This plate closes the base of a hotel delivery robot and carries all that stands above it, about 45 kg with goods. Coordinates are (rearward, right) from the robot's centre, in mm; 2,000 a year.

- Two bulkheads support it from below along x = ±98, with M5 screws at (±98, ±125).
- Uprights, screwed from below with M5: (-98, ±166), (98, ±70).
- It fixes the pitch of four suspension posts with 7.96 mm spigots at (±47, ±119).
- Tyres rise to 8 mm below it at (0, ±165).
- Rear lidar, 56 square, at (178, 0), four M2.5 on a 43 square. Front lidar's foot: M4 at (-126, ±18).
- Computer: M4 at (-68, ±72), (-5, ±72).
- Two slit liners, 2.9 mm screws from below: (-124, ±160), (-140, ±62), (112, ±162), (196, ±46).
- Cables rise at (55, -72) and (55, -30).
- Outer shells: M5 threads at (±10, ±206.5), facing sideways, 35 above the underside.

Everything above the base meets here, so the deck is one flat 3.04 mm galvanised plate with two folded flanges. At 2,000 a year it is laser-cut and folded, then drilled for its clinch nuts.

The main field is 300 x 360 mm. A tongue 110 mm wide runs back to x = 208 to carry the rear lidar. The uprights stand straight over the bulkheads, so their load goes into the bulkheads' flanges and bends the sheet little.

The post holes are the only precise ones. They are reamed to 8 H7, because they hold each pair of posts parallel for the sliding wheel carriers. Clinch nuts give M4 and M5 threads that wear less than tapped sheet, and leave the top free for the computer and the lidar's foot.

At each side a 36 mm wide flange turns up at y = ±206.5, with two M5 nuts for the shells. The cable holes are 26 mm, for rubber grommets.

The part in OpenSCAD (millimetres):

```openscad
// Deck.

$fn = 96;
eps = 0.01;

SIDES = [1, -1];
PLATE = 3.04;
CLEAR_3 = 3.4;
CLEAR_5 = 5.5;
CLINCH_4 = 5.4;
CLINCH_5 = 6.4;
SEAM_SCREW_X = 10;
SEAM_SCREW_Z = 195;
DECK_Z = 160;
POST_X = 47;
POST_Y = 119;
POST_SEAT = 8;
UPRIGHT_X = 98;
FRONT_UPRIGHT_Y = 166;
REAR_UPRIGHT_Y = 70;
DECK_SCREW_Y = 125;
SEAM_TAB_Y = 206.5;
SEAM_TAB_W = 36;
DECK_SIZE = [300, 360];
DECK_CABLE_HOLES = [[55, -72], [55, -30]];
GROMMET_HOLE = 26;
COMPUTER_X = -50;
COMPUTER_HOLES = [for (x = [-18, 45], y = [-72, 72]) [x, y]];
LIDAR_X = 178;
LIDAR_HOLES = 43;
LIDAR_FOOT_SCREW = [-126, 18];
SLIT_LINER_BOSSES = [[112, 162], [196, 46], [-124, 160], [-140, 62]];

// The points, each with its mirror image across the middle plane.
function both_sides(points) = [for (p = points, side = SIDES) [p[0], side * p[1]]];

function shifted(at, points) = [for (p = points) at + p];

function grid(dx, dy) = [for (a = SIDES, b = SIDES) [a * dx / 2, b * dy / 2]];

function arc(centre, r, from, to, steps = 24) =
    [for (i = [0:steps])
        let (a = from + (to - from) * i / steps)
        centre + r * [cos(a), sin(a)]];

POSTS = grid(2 * POST_X, 2 * POST_Y);
UPRIGHTS = both_sides([[-UPRIGHT_X, FRONT_UPRIGHT_Y], [UPRIGHT_X, REAR_UPRIGHT_Y]]);
DECK_SCREWS = both_sides([[UPRIGHT_X, DECK_SCREW_Y], [-UPRIGHT_X, DECK_SCREW_Y]]);

module rounded_rectangle(size, r) {
    offset(r = r)
        square([size[0] - 2 * r, size[1] - 2 * r], center = true);
}

// Round holes at the points.
module holes(d, points) {
    for (p = points)
        translate(p)
            circle(d = d);
}

// An upward flange whose outer face lies on x = 0. It reaches z = height,
// and is bent at an inside radius of one thickness.
module tab(t, width, height, root = 1) {
    bend = [-2 * t, 2 * t];
    rotate([90, 0, 0])
        linear_extrude(width, center = true)
            polygon(concat(
                [[-2 * t - root, 0]],
                arc(bend, 2 * t, -90, 0),
                [[0, height], [-t, height]],
                arc(bend, t, 0, -90),
                [[-2 * t - root, t]]
            ));
}

// A flange behind the seam of the skirt, with a clinch nut for each half.
module seam_tab(screw_z, root) {
    difference() {
        tab(PLATE, SEAM_TAB_W, screw_z + 8, root);
        for (side = SIDES)
            translate([-PLATE - eps, side * SEAM_SCREW_X, screw_z])
                rotate([0, 90, 0])
                    cylinder(d = CLINCH_5, h = PLATE + 2 * eps);
    }
}

module deck() {
    linear_extrude(PLATE)
        difference() {
            union() {
                rounded_rectangle(DECK_SIZE, 20);
                translate([LIDAR_X - 15, 0])
                    rounded_rectangle([90, 110], 10);
            }
            holes(POST_SEAT, POSTS);
            holes(CLEAR_5, concat(UPRIGHTS, DECK_SCREWS));
            holes(CLEAR_3, both_sides(SLIT_LINER_BOSSES));
            holes(3.1, shifted([LIDAR_X, 0], grid(LIDAR_HOLES, LIDAR_HOLES)));
            holes(CLINCH_4, concat(shifted([COMPUTER_X, 0], COMPUTER_HOLES), both_sides([LIDAR_FOOT_SCREW])));
            holes(GROMMET_HOLE, DECK_CABLE_HOLES);
        }
    for (side = SIDES)
        translate([0, side * SEAM_TAB_Y, 0])
            rotate([0, 0, side * 90])
                seam_tab(SEAM_SCREW_Z - DECK_Z, SEAM_TAB_Y - DECK_SIZE[1] / 2);
}

deck();
```
